- Closes the opening in the front guard of a remote-controlled slope mower, so that branches can't reach the engine behind it.
- Datum: the middle of the bumper tube's axis. The tube is 40 mm in diameter, with a 2.5 mm wall, and runs level across the machine.
- Above it stands a hoop of 38 mm tube with the same wall, in one upright plane with that axis. Its centre line rises at 45° from 338 mm either side of the middle to a level top 172 mm up; its bends have a radius of 100 mm.
- Both tubes are mild steel.
- Load: brush and branches pressed on by the moving machine. The bumper tube takes the heavy knocks.
- Outdoors, wet, often scraped.
- 400 a year.

The opening has to be shut against branches, so I fill it with one closed plate rather than bars. It is S235, laser-cut and flat, and is welded to both tubes.

At 3 mm it is close to the tubes' 2.5 mm wall, so the weld heats both sides alike. It stands in the plane of the two axes, where the opening is smallest.

The outline follows the tubes. The lower edge lies on the crest of the bumper tube, 20 mm above its axis, and runs straight for 570 mm. The other edges stay 1 mm off the hoop. The plate's top is 152 mm up, and the upper corners have a radius of 80 mm to follow the inside of the hoop's bends. The lower corners are only broken, with a radius of 2 mm.

The gap is there because a bent and welded hoop is easily 1 mm out. With only 0.1 mm the plate could be 0.9 mm too large for its opening, and wouldn't reliably drop in without grinding. A gap of 1 mm takes up the hoop's error, and the weld still bridges it.

The model, in OpenSCAD:

```openscad
// Bumper infill. x = y = 0 is the middle of the bumper tube's axis, and y points up; z = 0 is the plate's rear face, 1.5 mm behind that axis.

$fn = 360;

BUMPER_D = 40;
BUMPER_R = 100;
HOOP_D = 38;
HOOP_FOOT = 338;
HOOP_H = 172;
HOOP_SLOPE = 45;
INFILL_T = 3;
CORNER_R = 2;

HOOP_SHOULDER = HOOP_FOOT - HOOP_H / tan(HOOP_SLOPE);

inset = HOOP_D / 2 + 1;  // the gap of 1 takes up the error of a bent and welded hoop
low = BUMPER_D / 2;
foot = HOOP_FOOT - inset / sin(HOOP_SLOPE) - low / tan(HOOP_SLOPE);
top = HOOP_SHOULDER - inset * tan(HOOP_SLOPE / 2);
top_r = BUMPER_R - inset;

// Points of an arc around c, from angle a to angle b.
function arc(c, r, a, b) =
    let (n = ceil($fn * (b - a) / 360))
    [for (i = [0:n]) let (t = a + (b - a) * i / n) c + r * [cos(t), sin(t)]];

module outline() {
    right = concat(
        arc([foot - CORNER_R / tan(HOOP_SLOPE / 2), low + CORNER_R], CORNER_R, -90, 90 - HOOP_SLOPE),
        arc([top - top_r * tan(HOOP_SLOPE / 2), HOOP_H - inset - top_r], top_r, 90 - HOOP_SLOPE, 90)
    );
    left = [for (i = [len(right) - 1:-1:0]) [-right[i][0], right[i][1]]];
    polygon(concat(right, left));
}

linear_extrude(height = INFILL_T)
    outline();
```
